The tray hangs in a drone's frame, carries its drop-in battery and steadies the hopper ahead of it. Datum: centre of the battery's underside.

- Battery: 116 mm fore and aft, 234 mm wide, 7 kg; up to 225 N downward at full thrust.
- Frame: the bay's side walls stand 125.5 mm either side, its rear wall 62 mm behind. On each side, M4 bolts 187 mm up, at 49 mm ahead and 29 and 49 mm behind.
- Four corner guides, 6 mm thick beside the battery, screw to the tray's inside with 2.9 mm screws, 49 mm ahead and behind, 42 and 108 mm up.
- Hopper: its rear face lies 73 mm ahead, 240 mm wide, corners R14. Hold its rear corners sideways and from behind with about 1 mm of play, without chafing.
- Rain and fertiliser dust must fall through.
- 2,000 a year.

The battery hangs from bolts high on two walls, so a U of sheet does the work: one laser-cut blank with two bends. 5052-H32 takes the 2 mm inside bends and resists corrosion well without a coating. At 2 mm thick it leaves the guides half a millimetre of play beside the battery.

If the battery gave no stiffness, 225 N over the 247 mm floor would make 6.9 N m. Three slots cross the middle and leave 84 mm of width, or 56 mm3, so 124 MPa against a yield near 190.

Nine slots, 12 mm wide, drain the floor. The battery stands flat to 117 mm either side, so slots that ended 95 mm out would all lie under it and leave dust on the 6.5 mm strips along the walls. The six outer slots therefore run on outward through the bends to 5 mm up the walls, which leaves 84 mm of width there too. Four more slots, 40 mm across and 5 mm fore and aft, open the 12.5 mm ledge between the battery and the hopper's notch from 59 to 64 mm ahead, centred 30 and 90 mm to either side; they clear the 6 mm deep edge trim and take nothing from the 84 mm. Rain also runs off the floor's rear edge and, in front, through the reliefs beside the bends. No spot on strips or ledge lies more than 14 mm from an opening, so dry dust, at a slope of 35 degrees, heaps 10 mm high at most and then slides through; what cakes there has to be rinsed out. The floor also runs forward as a yoke round the hopper's rear corners, which saves a separate bracket. Its notch stands 2.5 mm off the hopper, room for 1.5 mm of rubber edge trim and 1 mm of play. Beside each bend the yoke is relieved, so that the walls fold without tearing it.

The model, in CadQuery:

```python
"""Battery tray. X runs aft and Z up; the centre of the battery's underside lies at (131, 0, 2)."""

import cadquery as cq

CLEAR = {3: 3.4, 4: 4.5, 5: 5.5, 6: 6.6}  # ISO 273 clearance holes
HALF_W, BAY_Y = 180, 125.5
CLIP_Z = 670
CLIP_BOLT = 10
CLIP_X = 170
BATTERY_X = 131
BATTERY_Z = 483
CORNER_X = 49
CORNER_Z = 609
CORNER_SCREWS = (18, 84)
CORNER_HOLES = [(BATTERY_X + s * CORNER_X, CORNER_Z - down) for s in (-1, 1) for down in CORNER_SCREWS]
TRAY_T, TRAY_R, TRAY_FROM, TRAY_TO, TRAY_TOP = 2, 2, 72, 192, 680
TRAY_BOLTS = (BATTERY_X - CORNER_X, CLIP_X - CLIP_BOLT, CLIP_X + CLIP_BOLT)
YOKE_FROM = 28
YOKE_HALF = 134
YOKE_PLAY = 1
TRIM_T = 1.5
# Drains, from the battery's middle: place, length across the tray and width
TRAY_SLOTS = [(x, y, length, 12) for x in (-34, 0, 34) for y, length in ((-99, 100), (0, 46), (99, 100))]  # the outer ones run out through the bends
TRAY_SLOTS += [(-61.5, y, 40, 5) for y in (-90, -30, 30, 90)]  # between the edge trim and the battery
SLOT_TOP = TRAY_T + 5  # in the walls, below the battery's guides
HOPPER = (-104, 58, 120, 14)


def block(x0, x1, y0, y1, z0, z1):
    return cq.Workplane("XY", origin=(x0, y0, z0)).box(x1 - x0, y1 - y0, z1 - z0, centered=False)


def yoke_notch(gap, z0, z1):
    """The hopper's waist, grown by a gap."""
    front, back, half, r = HOPPER
    return block(front, back + gap, -half - gap, half + gap, z0, z1).edges("|Z").fillet(r + gap)


def tray_yoke():
    """In the plane of the tray's floor, with a relief beside each bend."""
    inner = BAY_Y - TRAY_T - TRAY_R - 3
    return (
        block(YOKE_FROM, TRAY_FROM - 3, -YOKE_HALF, YOKE_HALF, 0, TRAY_T)
        .edges("|Z")
        .fillet(4)
        .union(block(TRAY_FROM - 4, TRAY_FROM + 1, -inner, inner, 0, TRAY_T))
        .cut(yoke_notch(YOKE_PLAY + TRIM_T, -1, TRAY_T + 1))
    )


def make_battery_tray():
    height = TRAY_TOP - BATTERY_Z + TRAY_T
    inside = (
        block(TRAY_FROM - 1, TRAY_TO + 1, -BAY_Y + TRAY_T, BAY_Y - TRAY_T, TRAY_T, height + 1)
        .edges("|X and <Z")
        .fillet(TRAY_R)
    )
    tray = (
        block(TRAY_FROM, TRAY_TO, -BAY_Y, BAY_Y, 0, height)
        .edges("|X and <Z")
        .fillet(TRAY_R + TRAY_T)
        .cut(inside)
        .union(tray_yoke())
    )

    for x, y, length, width in TRAY_SLOTS:
        tray = tray.cut(cq.Workplane("XY").center(BATTERY_X + x, y).slot2D(length, width, 90).extrude(SLOT_TOP))
    corners = cq.selectors.BoxSelector(
        (TRAY_FROM, -BAY_Y - 1, SLOT_TOP - 0.1), (TRAY_TO, BAY_Y + 1, SLOT_TOP + 0.1)
    )
    tray = tray.edges("|Y").edges(corners).fillet(TRAY_R)  # the slots' corners in the walls

    bolts = (
        cq.Workplane("XZ")
        .pushPoints([(x, CLIP_Z - BATTERY_Z + TRAY_T) for x in TRAY_BOLTS])
        .circle(CLEAR[4] / 2)
        .extrude(HALF_W, both=True)
    )
    screws = (
        cq.Workplane("XZ")
        .pushPoints([(x, z - BATTERY_Z + TRAY_T) for x, z in CORNER_HOLES])
        .circle(CLEAR[3] / 2)
        .extrude(HALF_W, both=True)
    )
    return tray.cut(bolts).cut(screws)


result = make_battery_tray()
```
